Four battery cells stand two by two with their ends in one plane. The lower two show their plus ends, the upper two their minus ends. This part joins all four and so puts the pairs in series.

- Cells: 21.3 mm across, 22.6 mm between axes both ways.
- The plus contact is 8.4 mm wide; an insulating ring covers the can's edge round it.
- Current from pair to pair: 14 A for half an hour, 46 A in bursts.
- From the cells' ends to the case wall there are 1.8 mm, which a foam cushion must share.
- A fine sensing wire is attached near the middle, from the cells' side.
- The joint to the cells must not heat them through.
- Yearly need: 150.

Little depth and a high current call for a thin, wide sheet. I cut it by laser from 0.3 mm copper, thin enough to be laser-welded to the cells with a short pulse, and leave it bare for that.

The plate is 34 x 31.6 mm. Its upper and lower bands are 9 mm high and lie over the cells' axes, so they cover the 8.4 mm plus contacts. A square eye of 13.6 mm in the middle leaves a leg of 10.2 mm on each side.

Those two legs carry the whole current from pair to pair. Together they have 6.1 mm², so 46 A is 7.5 A/mm², and 14 A only 2.3. Over the 22.6 mm between the axes that is about 0.06 mΩ, or 0.13 W at 46 A. Thicker copper would save next to nothing and be harder to weld. All corners are rounded by 2 mm, so none cuts into the cushion.

The model, in OpenSCAD:

```openscad
// Cell bridge.

$fn = 96;

CELL_PITCH = 22.6;
STRAP_T = 0.3;
STRAP = [34, 9];

eps = 0.01;

module panel(u0, u1, v0, v1, radius) {
    translate([u0 + radius, v0 + radius])
        offset(r = radius)
            square([u1 - u0 - 2 * radius, v1 - v0 - 2 * radius]);
}

module bridge_outline() {
    x = STRAP[0] / 2;
    y = (CELL_PITCH + STRAP[1]) / 2;
    eye = (CELL_PITCH - STRAP[1]) / 2;

    difference() {
        panel(-x, x, -y, y, 2);
        panel(-eye, eye, -eye, eye, 2);
    }
}

linear_extrude(height = STRAP_T)
    bridge_outline();
```
